- Holds two hand grips on a hoist unit, so that people can lift a detached mast.
- Datum: mast centre line, and the hoist plate's top edge.
- Hoist plate: flat rear face from 103 mm right to 134 mm left. M6 threads 80 mm to each side, 10 and 40 mm down. A notch 110 wide and 46 deep is in the middle.
- Grips: upright tubes, 22 mm across and 232 mm long, held only by this bar, centres 195 mm to each side, tops level with the plate; they touch the plane of the plate's rear face.
- Gloved hands go round the grips.
- Load: 94 kg estimated, so 460 N at each grip, upright or with the mast lying flat.
- Outdoors, wet.
- 300 a year.

The hard case is the mast lying flat, because the load then bends the bar across its thin side. From grip to screws is 115 mm, so the moment is 460 × 0.115 = 53 N m. At the screw holes the net section is (50 − 13.2) × 6.35² / 6 = 247 mm³, which gives 214 MPa. The hands hold the tubes below the bar, about 116 mm from its middle, and so twist it as well: 460 × 0.116 = 53 N m, or 53 000 / (0.3 × 36.8 × 6.35²) = 119 MPa of shear. Together that is √(214² + 3 × 119²) = 297 MPa. S235 would yield, so the bar is S355, which has about a sixth in hand; a thicker mild bar would add weight to a load that is already heavy.

It is a flat laser-cut strip, 412 x 50 x 6.35 mm, with four 6.6 mm holes and 4 mm corners. The ends finish level with the outside of the grips, so there is room to weld behind each tube. That leaves 50 mm between the left grip and the hoist plate for a glove.

CAD program (FreeCAD, mm):

```python
"""Carrying bar. Holds the grips a gloved hand's width clear of hoist and mast.

x runs to the left from the mast's centre line, y = 878 is the hoist plate's top edge, and the face at z = T_BACK bears on the plate.
"""

import FreeCAD as App
import Part
from FreeCAD import Vector

T_BACK = 6.35
CLEAR = {3: 3.4, 4: 4.5, 5: 5.5, 6: 6.6, 8: 9, 10: 11, 12: 12.5}
GRIP_Y = 195
GRIP_D = 22
GRIP_TOP = 878
BAR_HEIGHT = 50
BAR_SCREWS = [(y, GRIP_TOP - BAR_HEIGHT / 2 + z) for y in (-80, 80) for z in (-15, 15)]


def panel(x0, x1, y0, y1, r, thickness):
    """A plate on z = 0 with its four upright edges rounded."""
    plate = Part.makeBox(x1 - x0, y1 - y0, thickness, Vector(x0, y0, 0))
    upright = [e for e in plate.Edges if e.BoundBox.ZLength > thickness / 2]
    return plate.makeFillet(r, upright)


half = GRIP_Y + GRIP_D / 2
bar = panel(-half, half, GRIP_TOP - BAR_HEIGHT, GRIP_TOP, 4, T_BACK)
holes = [Part.makeCylinder(CLEAR[6] / 2, T_BACK + 2, Vector(x, y, -1)) for x, y in BAR_SCREWS]
bar = bar.cut(holes)

result = bar
Part.show(result)
```
